The rear half of a hinged vehicle needs a removable cover for deck and flanks. It carries no payload. Datum (mm): hinge line x = 0, centre line y = 0, floor z = 0.

- The front cover starts at x = -2.5; the hinge, at z = 185, swings 3 degrees each way.
- Wheels: 150 diameter, axle at x = 0, z = 75, outer faces at y = ±443.5; hub screws reachable from the side.
- Lift bars, 452 x 90, rise at x = 444, y = ±328.
- Deck panel: 338 x 440, centred at x = 221.
- A sunk tray, 404 wide, runs from x = 415 to the end; an end wall is welded on at x = 680.
- Locating pins: 10 diameter, at x = 135 and 635, y = ±425, tips at z = 83.
- Flank cover at x = 451, z = 180, M4 at ±134 and ±37, on the +y flank only; the other flank has the same window and nuts, left open. Ventilation below.
- Earth screw: M4, through the +y flank at x = 245, z = 94, its terminal on bare metal inside.
- Envelope: 920 wide, 258 high.
- 200 a year.

One sheet of 2 mm DC01 makes the deck, both flanks and two inward lips. It is laser-cut, its edges dressed, and folded six times; powder follows welding, with the metal round the earth screw's hole masked on the inside. It is 900 mm wide and reaches from 71 to 255 mm above the floor, with 20 mm bevels along the deck's sides.

It starts at x = 2.5. At 3 degrees the deck edge, 70 mm above the hinge, moves 3.7 mm, which the 5 mm seam allows. The wheel arch has a radius of 85 centred 36 up, so its crown is at 121: the hub is open to a key while the wheel's top stays covered.

The 40 mm lips carry the pin holes. Six folds and the welding can shift one lip against the other, so only one hole is close, at 10.3 mm. Its partner is a cross slot with 4 mm of freedom each way, and the far two holes are 18 mm.

The bars get 4 mm of gap all round. Each flank has a 310 x 60 window and six vent slots, in two rows of three.

CAD program (FreeCAD, mm):

```python
"""Rear hood."""

import FreeCAD as App
import Part
from FreeCAD import Vector

BOTH = (-1, 1)  # the -y and +y sides: the vehicle's left and right, as x runs toward its rear
CLEAR = {3: 3.4, 4: 4.5, 5: 5.5, 6: 6.6, 8: 9, 10: 11}  # clearance holes, ISO 273
CLINCH = {3: (4.2, 6.3, 1.5), 4: (5.4, 7.9, 2)}  # self-clinching nuts: hole, body, height


def grid(xs, ys):
    return [(x, y) for x in xs for y in ys]


def about(centre, half):
    return centre - half, centre + half


END, SIDE, DECK = 700, 450, 255
BEVEL, SEAM, SKIN = 20, 5, 2  # the hinge closes the seam by 3.7 at most
WALL_TOP, DECK_END, DECK_SIDE = DECK - BEVEL, END - BEVEL, SIDE - BEVEL
WELD_GAP = 0.1
EDGE_TOP = 70
HEM = EDGE_TOP + 1  # the shell's lower edge
ARCH_R, ARCH_Z = 85, 36
LIP_X, LIP_W = 95, 40  # the hood's lower flanges
HOOD_PIN_X = (135, 635)
HOOD_PIN_Y = 425
HOOD_PIN_D = 10
HOOD_PINS = grid(HOOD_PIN_X, about(0, HOOD_PIN_Y))
HOOD_PIN_PLAY = 0.3
HOOD_FLOAT = 4  # each way: what six folds and the welding may put between the hood's two flanges
CORNER_RELIEF = (8, 5)  # at the deck's end, where its side folds meet the end wall's bevel
WINDOW_X, WINDOW_Z, WINDOW = 451, 180, (310, 60)
WINDOW_SCREWS = grid(about(0, 134), about(0, 37))
VENT, VENTS = (62, 4), grid((389, 471, 553), (89, 104))
EARTH_STUD = (245, 94)
PANEL_X, PANEL, PANEL_GAP = 221, (338, 440, 3), 1
WELL_X, WELL_Y = 417, 200
LIFT_X, LIFT_Y = 444, 328
BAR = (452, 90, 10)
BAR_GAP = 4


def bent(points, t, radius=1):
    """Section of a bent sheet in the YZ plane, every bend to the left: one face follows the points, the metal lies to their left; the inside radius is in thicknesses."""
    line = [Vector(0, y, z) for y, z in points]
    lefts = [Vector(1, 0, 0).cross((b - a).normalize()) for a, b in zip(line, line[1:])]
    outer, inner = (radius + 1) * t, radius * t
    edges, starts, ends = [], [], []
    for r in (outer, inner):
        at = line[0] + lefts[0] * (outer - r)
        starts.append(at)
        for p, a, b in zip(line[1:-1], lefts, lefts[1:]):
            centre = p + (a + b) * (outer / (1 + a.dot(b)))
            first, last = centre - a * r, centre - b * r
            middle = centre - (a + b).normalize() * r
            edges.append(Part.LineSegment(at, first).toShape())
            edges.append(Part.Arc(first, middle, last).toShape())
            at = last
        end = line[-1] + lefts[-1] * (outer - r)
        edges.append(Part.LineSegment(at, end).toShape())
        ends.append(end)
    edges.append(Part.LineSegment(*starts).toShape())
    edges.append(Part.LineSegment(*ends).toShape())
    return Part.Face(Part.Wire(Part.sortEdges(edges)[0]))


def dots(points, d, zs, at=(0, 0)):
    """Round holes of one size."""
    return [Part.makeCylinder(d / 2, zs[1] - zs[0], Vector(at[0] + x, at[1] + y, zs[0])) for x, y in points]


def span(xs, ys, zs, r=0):
    """A block between two x, two y and two z, its upright edges rounded."""
    block = Part.makeBox(xs[1] - xs[0], ys[1] - ys[0], zs[1] - zs[0], Vector(xs[0], ys[0], zs[0]))
    if r:
        upright = [e for e in block.Edges if abs(e.CenterOfMass.z - sum(zs) / 2) < 0.01]
        block = block.makeFillet(r, upright)
    return block


def opening(at, size, zs, r=2, play=0):
    return span(about(at[0], size[0] / 2 + play), about(at[1], size[1] / 2 + play), zs, r)


def slot(at, length, width, zs, angle=0):
    """A slot with round ends, by its overall length."""
    r = width / 2
    h = length / 2 - r
    a, b, c, d = Vector(-h, -r, 0), Vector(h, -r, 0), Vector(h, r, 0), Vector(-h, r, 0)
    outline = Part.Wire([
        Part.LineSegment(a, b).toShape(),
        Part.Arc(b, Vector(h + r, 0, 0), c).toShape(),
        Part.LineSegment(c, d).toShape(),
        Part.Arc(d, Vector(-h - r, 0, 0), a).toShape(),
    ])
    solid = Part.Face(outline).extrude(Vector(0, 0, zs[1] - zs[0]))
    solid.Placement = App.Placement(Vector(at[0], at[1], zs[0]), App.Rotation(Vector(0, 0, 1), angle))
    return solid


def make_rear_hood():
    section = [(SIDE - LIP_W, HEM), (SIDE, HEM), (SIDE, WALL_TOP), (DECK_SIDE, DECK)]
    pin_hole = HOOD_PIN_D + HOOD_PIN_PLAY
    profile = bent(section + [(-y, z) for y, z in section[::-1]], SKIN)
    profile.translate(Vector(SEAM / 2, 0, 0))
    shell = profile.extrude(Vector(DECK_END - SEAM / 2, 0, 0))
    shell = shell.cut(span((0, LIP_X), about(0, SIDE + 1), (0, HEM + 2 * SKIN)))

    # by the wheel the wall runs straight down
    walls = [
        span((SEAM / 2, LIP_X - SKIN), sorted((s * SIDE, s * (SIDE - SKIN))), (HEM, HEM + 2 * SKIN))
        for s in BOTH
    ]
    shell = shell.multiFuse(walls).removeSplitter()

    # through both side walls
    through = about(0, SIDE + 1)
    holes = dots([(0, ARCH_Z)], 2 * ARCH_R, through)
    holes.append(opening((WINDOW_X, WINDOW_Z), WINDOW, through))
    holes += dots(WINDOW_SCREWS, CLINCH[4][0], through, (WINDOW_X, WINDOW_Z))
    holes += [slot(at, *VENT, through) for at in VENTS]
    shell = shell.cut([h.rotated(Vector(0, 0, 0), Vector(1, 0, 0), 90) for h in holes])
    shell = shell.cut(Part.makeCylinder(CLEAR[4] / 2, SIDE + 1, Vector(EARTH_STUD[0], 0, EARTH_STUD[1]), Vector(0, 1, 0)))

    deck = (DECK - 2 * SKIN, DECK + SKIN)
    holes = [opening((LIFT_X, s * LIFT_Y), BAR, deck, 3, BAR_GAP) for s in BOTH]
    holes.append(opening((PANEL_X, 0), PANEL, deck, 4, PANEL_GAP))
    holes.append(span((WELL_X - SKIN - WELD_GAP, END), about(0, WELL_Y + SKIN + WELD_GAP), deck))
    for at in grid((DECK_END,), about(0, DECK_SIDE - SKIN - CORNER_RELIEF[1] / 2)):
        holes.append(opening(at, CORNER_RELIEF, deck, 0))
    shell = shell.cut(holes)

    # a hole and a cross slot locate the hood and set the seam; the far pins only catch a blow
    lip = (HEM - SKIN, HEM + 2 * SKIN)
    holes = dots(HOOD_PINS[:1], pin_hole, lip)
    holes.append(slot(HOOD_PINS[1], 2 * HOOD_FLOAT + pin_hole, pin_hole, lip, 90))
    holes += dots(HOOD_PINS[2:], HOOD_PIN_D + 2 * HOOD_FLOAT, lip)
    return shell.cut(holes).removeSplitter()


result = make_rear_hood()
Part.show(result)
```
